- A reduction gear in the middle of a servo's train: driven at the top, driving at the bottom.
- It turns at about 860 rpm on a fixed 0.97 mm pin, greased, with 0.03 mm of play or more. It stands on the pin's steel foot, which is height 0.
- Driven by an 11-tooth pinion, module 0.2, 20°, shifted out by 0.4 module, 4.1 mm away, heights 2.4 to 3.95. Tooth force at stall: 24 N.
- Drives a 31-tooth wheel, module 0.2, 25°, shifted in by 0.2 module, also 4.1 mm away, heights 0.25 to 2.35. Tooth force: 68 N.
- Another wheel overlaps it from height 3.95 up, and the next gear on its own pin begins at 3.65.
- 20,000 a year.

Both centre distances are 4.1 mm, which at module 0.2 makes 41 teeth a pair. So the wheel has 30 teeth and the pinion 10.

The wheel must pass between two others, at heights 2.35 and 3.95. A face of 0.9 mm leaves 0.35 mm on each side, for the float of both stacks. The root then sees about 24 / (0.9 × 0.2 × 0.35) = 380 MPa, so the steel is case-hardened 16MnCr5. The pinion below is 2.65 mm long and covers its partner's whole face.

Module 0.2 is finer than our hobs, and a cutter for the pinion would have no run-out under the wheel. Moulding in steel makes both sets of teeth as one piece, with fully rounded roots.

The bore is 1 mm, held to +0.025 after hardening and lapping. Only 0.29 mm remains under the pinion's roots, so there is no room for a bush. The gated face is ground, since the gear also runs on its end faces.

The model, in CadQuery:

```python
"""Third gear, pinion down. z = 0 is its lower face, which is drawn 0.05 mm above the pin's foot."""

from math import acos, cos, pi, radians, sin, tan
import cadquery as cq

END_PLAY = 0.05
CLEAR = 0.15
BREAK = 0.1


class Stage:
    def __init__(self, module, pinion, wheel, pressure, shift, backlash, face):
        self.module, self.pinion, self.wheel = module, pinion, wheel
        self.pressure, self.shift = pressure, shift
        self.backlash, self.face = backlash, face


THIRD = Stage(0.2, 11, 30, 20, 0.4, 0.03, 0.9)  # at stall 24 N, 380 MPa nominal in the root
FOURTH = Stage(0.2, 10, 31, 25, 0.2, 0.03, 2.1)  # 68 N, 320 MPa
LAST = Stage(0.3, 9, 25, 25, 0.2, 0.035, 3.1)  # 144 N, 330 MPa
TOOTH_DEPTH, ROOT_ROUND = 2.25, 0.38  # in modules
WHEEL_GAP = 0.35  # between wheels that overlap; 0.15 is left when the two stacks float toward each other
SHORT_BORE = 1
LONG_PAD_Z, SHORT_PAD_Z = 9, 12.3  # the two stacks stand on steel: the stop plate and the short pin's foot
OUTPUT_GEAR_Z = LONG_PAD_Z + CLEAR
OUTPUT_GEAR_TOP = OUTPUT_GEAR_Z + LAST.face
FOURTH_WHEEL_Z = OUTPUT_GEAR_TOP + 2 * CLEAR
THIRD_WHEEL_Z = FOURTH_WHEEL_Z + FOURTH.face + WHEEL_GAP
THIRD_Z = SHORT_PAD_Z + END_PLAY


def level(z):
    return cq.Workplane("XY", origin=(0, 0, z))


def polar(radius, angle):
    return radius * cos(angle), radius * sin(angle)


def turned(*points):
    """The half section of a round piece, from (radius, height) corners."""
    return cq.Workplane("XZ").polyline(points).close()


def tip_radius(stage, teeth, shift):
    return stage.module * (teeth / 2 + 1 + shift)


def gear_outline(plane, stage, teeth, shift, backlash):
    """Involute teeth with fully rounded roots, the first on +x."""
    pressure, pitch, tip = radians(stage.pressure), stage.module * teeth / 2, tip_radius(stage, teeth, shift)
    base, root = pitch * cos(pressure), tip - TOOTH_DEPTH * stage.module
    thickness = stage.module * (pi / 2 + 2 * shift * tan(pressure)) - backlash
    foot = max(base, root + ROOT_ROUND * stage.module)

    def flank(r, tooth, side):
        roll = acos(min(base / r, 1))
        return polar(r, 2 * pi * tooth / teeth + side * (thickness / 2 / pitch + tan(pressure) - pressure - tan(roll) + roll))

    radii = [foot + share * (tip - foot) for share in (0, 0.15, 0.4, 0.7, 1)]
    outline = plane.moveTo(*flank(foot, 0, -1))
    for k in range(teeth):
        outline = (
            outline.spline([flank(r, k, -1) for r in radii[1:]], includeCurrent=True)
            .threePointArc(polar(tip, 2 * pi * k / teeth), flank(tip, k, 1))
            .spline([flank(r, k, 1) for r in radii[-2::-1]], includeCurrent=True)
            .threePointArc(polar(root, 2 * pi * (k + 0.5) / teeth), flank(foot, k + 1, -1))
        )
    return outline.close()


def pinion_outline(plane, stage, thinner=0):
    return gear_outline(plane, stage, stage.pinion, stage.shift, thinner)


def wheel_outline(plane, stage):
    return gear_outline(plane, stage, stage.wheel, -stage.shift, stage.backlash)


def running_bore(d, length):
    """The half section of a gear's bore, with a lead-in at each end."""
    r = d / 2
    return turned((0, 0), (r + BREAK, 0), (r, BREAK), (r, length - BREAK), (r + BREAK, length), (0, length))


driven = THIRD
driving = FOURTH
pinion_width = THIRD_WHEEL_Z - THIRD_Z
bore = SHORT_BORE

pinion = pinion_outline(level(0), driving).extrude(pinion_width)
wheel = wheel_outline(level(pinion_width), driven).extrude(driven.face)
gear = pinion.union(wheel).cut(
    running_bore(bore, pinion_width + driven.face).revolve(360, (0, 0, 0), (0, 1, 0))
)

result = gear
```
